This conductor takes a control signal, under 20 mA at up to 253 V, from a spring-clamped wire to a circuit board, and lets a comb link it to the next socket. It lies on a housing floor with 5.0 mm of depth above it. The datum is the top corner of the terminal's face. The wire, up to 2.3 mm across, enters at 35° below the horizontal; along it, from 7.1 to 13.5 mm in, it needs a seat 7.1 mm below the datum, square to the wire. The spring's 1.2 mm foot pushes away from that seat and needs a hold 4.9 mm from it, 12.2 to 13.7 mm in. Level and plumb from the datum, the comb's tooth arrives 17.45 mm down, from outside, and needs a 0.7 mm slot between 3.6 and 7.3 mm in. The board's 1.7 mm hole is 15.3 mm in and 17.0 mm down, its faces 1.5 and 2.3 mm above the floor. The plate shares the floor with a rail 0.8 mm high, which lies 3.7 to 4.3 mm below the datum, square to the wire, and 6.4 to 11.8 mm in along it. Level and plumb again, a wall stands 10.4 mm in and ends 13.9 mm down, and a shelf lies 18.8 mm down. Over the seat the cover leaves 4.2 mm above the floor. One million a year.

One stamped and tinned copper blank, 0.8 mm thick, does all three jobs. The current is tiny; the thickness serves the clamp, which must not give under the spring.

The plate lies on the floor, and a flange and a tab are bent up from it to face each other 4.9 mm apart. The spring pushes them apart, so its force closes inside the bar. The flange stands 4.0 mm high, wider than the thickest wire, and the tab 3.8 mm.

The comb's slot lies between two prongs 0.9 mm wide, flared at the mouth to lead the tooth in. A tail 1.2 mm wide is bent up the same way and passes 1.0 mm through the board for soldering; its diagonal of 1.44 mm fits the 1.7 mm hole. All bends go one way with an inner radius of 0.7 mm, so the die needs no turn-over.

The model, in OpenSCAD:

```openscad
// Input bar. The brief's datum lies at x = -41.3, z = 41.7, and the wire runs in towards +x.
// The housing floor is at y = 2.5; the bar rises from it towards -y.

$fn = 96;
eps = 0.01;

WIDTH = 6.4;
SKIN = 0.7;
PLAY = 0.2;
SEAM = 0.15;
BACK = WIDTH / 2;
FLOOR = BACK - SKIN;
LEDGE = 22.9;
CORNER = [41.3, 41.7];
STEP_X = 7.7;
STEP_Z = 19.3;
SLANT = 35;
INPUTS = [[-1, 0], [-1, 1]];

function polar(centre, radius, angle) = centre + radius * [cos(angle), sin(angle)];

function uv(u, v) = polar(polar(CORNER, -u, SLANT), v, SLANT + 90);

// Points are [x, z] or, for a rounded corner, [x, z, radius].
function on(terminal, points) = [
    for (p = points)
        [terminal[0] * (p[0] - terminal[1] * STEP_X), p[1] + terminal[1] * STEP_Z, if (len(p) == 3) p[2]]
];

function slanted(points) = [for (p = points) [each uv(p[0], p[1]), if (len(p) == 3) p[2]]];

FUNNEL = 6.9;
CLAMP_V = -7.1;
RAIL_V = -3.7;  // top of the housing's rail; the plate stays below the rail
RAIL_T = 0.6;
CHAMBER_X = 30.9;
TAB_U = [12.2, 13.7];
TAB_V = -2.2;
BAR_T = 0.8;
BAR_R = 0.7;
FLANGE_U = [FUNNEL + PLAY, 13.5];
FLANGE_Y = -1.5;
TAB_Y = -1.3;
FLANGE_R = 0.5;
FLANGE_END_R = 2;
BEND_V = CLAMP_V + BAR_R;
BAR_X = CHAMBER_X + 0.15;
BAR_LOW = LEDGE + 0.1;
BRIDGE_Z = 24.25;
BRIDGE_SLOT = 0.7;
BRIDGE_ROOT = 34;
BRIDGE_TIP = 37.7;
BRIDGE_LEAD = 0.6;
TAIL_X = 26;
TAIL_Z = 24.7;
TAIL_W = 1.2;
TAIL_Y = -0.8;

// Sketch in x and z, with its depth running from y towards -y.
module side_plane(y) {
    translate([0, y, 0]) rotate([90, 0, 0]) children();
}

// Arc of radius r that rounds the corner p between its neighbours a and b.
function rounded(a, p, b, r) =
    let (
        d = (a - p) / norm(a - p),
        e = (b - p) / norm(b - p),
        half = acos(d * e) / 2,
        centre = p + (d + e) / norm(d + e) * r / sin(half),
        start = p + d * r / tan(half) - centre,
        from = atan2(start[1], start[0]),
        sweep = (180 - 2 * half) * sign(cross(e, d)),
        steps = ceil($fn * abs(sweep) / 360)
    )
    [for (i = [0 : steps]) polar(centre, r, from + sweep * i / steps)];

function xy(p) = [p[0], p[1]];

module profile(points) {
    n = len(points);
    polygon([
        for (i = [0 : n - 1])
            let (p = points[i])
            each len(p) == 3
                ? rounded(xy(points[(i + n - 1) % n]), xy(p), xy(points[(i + 1) % n]), p[2])
                : [p]
    ]);
}

// Clamp plate and bridge fork of a terminal; the lead runs out from their inner edge and back.
function bar_outline(terminal, lead) =
    let (
        start = FLANGE_U[0],
        end = FLANGE_U[1],
        low = BRIDGE_Z - BRIDGE_SLOT / 2,
        high = BRIDGE_Z + BRIDGE_SLOT / 2,
        top = 2 * BRIDGE_Z - BAR_LOW,
        mouth = BRIDGE_TIP - BRIDGE_LEAD,
        flare = BRIDGE_LEAD / 3,
        fork = [
            [BRIDGE_TIP, BAR_LOW, 0.4], [BRIDGE_TIP, low - flare], [mouth, low], [BRIDGE_ROOT, low, 0.3],
            [BRIDGE_ROOT, high, 0.3], [mouth, high], [BRIDGE_TIP, high + flare], [BRIDGE_TIP, top, 0.4],
            [35.3, top, 0.4]
        ],
        edge = RAIL_V - RAIL_T - SEAM,
        root = TAB_V - BAR_R,
        plate = slanted([
            [end + 0.7, BEND_V + 0.35, 0.3], [end, BEND_V + 0.35, 0.3], [end, BEND_V], [start, BEND_V],
            [start, edge, 0.4], [TAB_U[0], edge, 0.4], [TAB_U[0], root], [TAB_U[1], root],
            [TAB_U[1], root - 0.4, 0.3]
        ])
    )
    concat(on(terminal, concat(fork, plate, [[BAR_X, 30.5, 0.4]])), lead);

TAIL_BEND = TAIL_X + BAR_T / 2 + BAR_R;
INPUT_OUTLINE = bar_outline(INPUTS[0], on(INPUTS[0], [
    [BAR_X, TAIL_Z + TAIL_W / 2, 0.4], [TAIL_BEND, TAIL_Z + TAIL_W / 2], [TAIL_BEND, TAIL_Z - TAIL_W / 2],
    [BAR_X, TAIL_Z - TAIL_W / 2, 0.4], [BAR_X, BAR_LOW, 0.4]
]));

// The clamp flange and, facing it, the tab for the spring's foot.
function cage(terminal) =
    let (
        clamp = slanted([[FLANGE_U[0], BEND_V, FLANGE_R], [FLANGE_U[1], BEND_V, FLANGE_END_R]]),
        tab = slanted([for (i = [1, 0]) [TAB_U[i], TAB_V - BAR_R, FLANGE_R]]),
        order = terminal[0] < 0 ? [0, 1] : [1, 0]
    )
    [
        for (f = [[clamp, FLANGE_Y], [tab, TAB_Y]])
            let (root = on(terminal, f[0]))
            [[for (i = order) root[i]], f[1]]
    ];

INPUT_FLANGES = concat(cage(INPUTS[0]), [
    [[for (side = [-1, 1]) [-TAIL_BEND, TAIL_Z + side * TAIL_W / 2, FLANGE_R]], TAIL_Y]
]);

// Flange bent up from the plate along the root, its tip at y.
module flange(root, y) {
    a = xy(root[0]);
    b = xy(root[1]);
    run = a - b;
    length = norm(run);
    height = FLOOR - y;
    outer = BAR_R + BAR_T;
    lap = 0.2;

    translate([b[0], b[1], 0]) rotate(atan2(run[1], run[0]))
        intersection() {
            // bent section
            translate([-eps, 0, 0]) rotate([90, 0, 90])
                linear_extrude(length + 2 * eps)
                    profile([
                        [-lap, 0], [outer, 0, outer], [outer, height + eps], [BAR_R, height + eps],
                        [BAR_R, BAR_T, BAR_R], [-lap, BAR_T]
                    ]);
            // face with rounded tip corners
            translate([0, outer + eps, 0]) rotate([90, 0, 0])
                linear_extrude(outer + lap + 2 * eps)
                    profile([
                        [0, -eps], [length, -eps], [length, height, root[0][2]], [0, height, root[1][2]]
                    ]);
        }
}

module bar(outline, flanges) {
    side_plane(FLOOR) {
        linear_extrude(BAR_T) profile(outline);
        for (f = flanges) flange(f[0], f[1]);
    }
}

bar(INPUT_OUTLINE, INPUT_FLANGES);
```
